Needed 3,000 times a year, this upright shaft passes the torque of a worm wheel to a valve stem and works the position switches. Heights count from the wheel's mid-plane. The stem's 14 mm square enters from below, 16 mm deep, from a mounting face at −48. A Ø30 bush lies from −39 to −24 and a Ø20 bush from 20.5 to 32. Between them sit the wheel, bore 22, from −16 to 11.3, and a 9 mm stop plate on top of it. The housing's hub round the upper bush ends at 33 and carries a 1 mm shim. The wheel has a 6 mm keyway, and a corner of the stem's square must stand in line with it. Water must not enter through the Ø35 housing bore, 8 deep, at the foot. Four switch cams of bore 10, each 7.4 high, stack up from 37, and a position dial is screwed on at 70. Torque is 50 N·m, and about 100 if the valve jams. The shaft makes greased quarter turns.

One bar of quenched and tempered 42CrMo4 is turned in steps that shrink upward, so the shaft enters the housing and the wheel from below.

The Ø34.6 collar at the foot carries an O-ring on a Ø31 groove floor; in the Ø35 bore a 2.5 cord is squeezed 20%. Above it come journals of 29.96 and 19.96, with a 21.98 seat for the wheel between them. A circlip groove above the upper bush holds the shaft up.

The broached socket is 14.1 square and 18 deep. Its corners span 19.9 mm, which leaves 5 mm of wall in the Ø30 journal. The Ø14.5 pilot hole runs 4 mm deeper, as room for the broach's chips.

The weakest driven section is beside the 3.5 deep keyway. Counting only the Ø18.5 circle left there, 100 N·m gives 16 x 100,000 / (π x 18.5³) = 80 MPa in shear, which is low for this steel. An M4 thread in the top end takes the dial's screw.

The model, in CadQuery:

```python
"""Output shaft."""

import cadquery as cq

PITCH = {2: 0.4, 2.5: 0.45, 3: 0.5, 4: 0.7, 5: 0.8, 6: 1, 8: 1.25, 16: 1.5}
CHIP_ROOM = 2  # pitches of drilled hole under a thread
GROOVE_W = 3.2
GROOVE_DEPTH = 2
SQUARE = 14
SQUARE_L = 18
RUN = 0.04  # running play in a bush
H_PAD = 48
CHAMBER = 22
SEAL_BORE_D = 35  # the lower bush passes it without touching
UPPER_BORE_DEPTH = 11
HUB_TOP = CHAMBER + UPPER_BORE_DEPTH
KEY_W, KEY_SEAT, KEY_SUNK, KEY_AT = 6, 25, 3.5, -2.5  # DIN 6885: width, length of its seat, depth of the keyway in the shaft, place of the middle
WHEEL_FOOT = -16
WHEEL_BORE = 22
LOWER_D, UPPER_D, CAM_BORE, COLLAR_L, SHAFT_TOP = 30, 20, 10, 6, 70
SHAFT_FOOT, SEAT_TOP, CAMS_AT = 0.5 - H_PAD, CHAMBER - 1.7, 37
# Grooves round the shaft: floor diameter, height of the lower flank, width
OUTPUT_SEAL = (SEAL_BORE_D - 2 * GROOVE_DEPTH, SHAFT_FOOT + (COLLAR_L - GROOVE_W) / 2, GROOVE_W)
OUTPUT_CLIP = (19, HUB_TOP + 1, 1.3)  # DIN 471
SOCKET = SQUARE + 0.1
# Holes: diameter, depth
SOCKET_PILOT_D, SOCKET_PILOT_DEPTH = 14.5, 22
DIAL_TAP_D, DIAL_TAP_DEPTH = 4, 7.5


def shaft_profile(start, *steps):
    """The outline of steps (diameter, end); each outer corner has a 0.5 chamfer."""
    radii, points = [0, *[d / 2 for d, _ in steps], 0], []
    for k, (d, end) in enumerate(steps):
        r = d / 2
        points += [(r - 0.5, start), (r, start + 0.5)] if r > radii[k] + 0.5 else [(r, start)]
        points += [(r, end - 0.5), (r - 0.5, end)] if r > radii[k + 2] + 0.5 else [(r, end)]
        start = end
    return points


def shaft(profile):
    points = [(0, profile[0][1]), *profile, (0, profile[-1][1])]
    return cq.Workplane("XZ").polyline(points).close().revolve(360, (0, 0, 0), (0, 1, 0))


def groove(d, at, w):
    return cq.Workplane("XY", origin=(0, 0, at)).circle(d).circle(d / 2).extrude(w)


OUTPUT_STEPS = [(SEAL_BORE_D - 0.4, SHAFT_FOOT + COLLAR_L), (LOWER_D - RUN, WHEEL_FOOT), (WHEEL_BORE - 0.02, SEAT_TOP), (UPPER_D - RUN, CAMS_AT),
                (CAM_BORE - RUN, SHAFT_TOP)]

key_seat = (
    cq.Workplane("YZ", origin=(WHEEL_BORE / 2 - KEY_SUNK, 0, KEY_AT))
    .slot2D(KEY_SEAT, KEY_W, 90)
    .extrude(KEY_W)
)

pitch = PITCH[DIAL_TAP_D]
dial_top = cq.Workplane("XY", origin=(0, 0, SHAFT_TOP))
dial_thread = dial_top.circle(DIAL_TAP_D / 2).extrude(-DIAL_TAP_DEPTH)
dial_core = dial_top.circle(round(DIAL_TAP_D - pitch, 1) / 2).extrude(-(DIAL_TAP_DEPTH + CHIP_ROOM * pitch))

foot = cq.Workplane("XY", origin=(0, 0, SHAFT_FOOT))
socket_pilot = foot.circle(SOCKET_PILOT_D / 2).extrude(SOCKET_PILOT_DEPTH)
socket = foot.transformed(rotate=(0, 0, 45)).rect(SOCKET, SOCKET).extrude(SQUARE_L)

result = (
    shaft(shaft_profile(SHAFT_FOOT, *OUTPUT_STEPS))
    .cut(groove(*OUTPUT_SEAL))
    .cut(groove(*OUTPUT_CLIP))
    .cut(key_seat)
    .cut(dial_thread)
    .cut(dial_core)
    .cut(socket_pilot)
    .cut(socket)
)
```
